While a changer arm carries a CAT 40 holder, the holder must not turn about its own axis, or it will miss the spindle's drive keys. This piece enters the holder's 16.3 mm wide drive slot, whose floor lies up to 25 mm from the holder's axis inside a flange of 31.75 mm radius. It sits in a 19 mm wide, 15.5 mm deep seat that runs straight through the arm's hook, from 50 mm to 32.4 mm from that axis, with a 1/4-20 thread in its floor at 40 mm. Forces are a few newtons, but a holder slides over it at every change, in coolant and fine chips; 3,000 a year.

Wear decides here, not strength. The key is milled from flat O1 tool steel, hardened, and ground to the width of its seat.

The body is 18.94 mm wide, a close fit in the 19 mm seat, so the seat's walls take any twist and a single screw is enough. The nose narrows to 15.8 mm. That leaves 0.25 mm each side in the slot, about half a degree of turn at the holder. Its corners are cut back 1.5 mm to find the slot.

The nose ends 26 mm from the holder's axis: nearly 6 mm inside the flange and 1 mm clear of the shallowest slot floor. The outer end stops 0.5 mm inside the arm's edge.

At 6.35 mm the key is thick enough to sink the head of a flat screw, so a passing holder meets no screw head.

CAD program (build123d, mm):

```python
"""Tool key.

The origin is the screw's axis at the seat's floor, 40 mm from the holder's axis; x points to the holder, z out of the seat.
"""

from build123d import *

M5 = (5, 0.8)
M6 = (6, 1)
M8 = (8, 1.25)
UNC_1_4, UNC_5_16, UNC_3_8 = (6.35, 1.27), (7.94, 1.411), (9.525, 1.588)
CLEAR = {M5: 5.5, M6: 6.6, M8: 9, UNC_1_4: 6.8, UNC_5_16: 8.5, UNC_3_8: 10}
KEY_W = 19
KEY_T = 6.35
KEY_BACK, KEY_SHOULDER, KEY_NOSE, KEY_NOSE_W = -9.5, 9, 14, 15.8  # the nose fits the CAT 40 drive slot
KEY_SINK = 13.2

half = [(KEY_BACK, KEY_W / 2 - 0.03), (KEY_SHOULDER - 2, KEY_W / 2 - 0.03), (KEY_SHOULDER, KEY_NOSE_W / 2), (KEY_NOSE - 1.5, KEY_NOSE_W / 2), (KEY_NOSE, KEY_NOSE_W / 2 - 1.5)]
with BuildPart() as key:
    with BuildSketch():
        Polygon(*[(x, -y) for x, y in half], *half[::-1], align=None)
    extrude(amount=KEY_T)
    with Locations((0, 0, KEY_T)):
        CounterSinkHole(CLEAR[UNC_1_4] / 2, KEY_SINK / 2, counter_sink_angle=82)

result = key.part
```
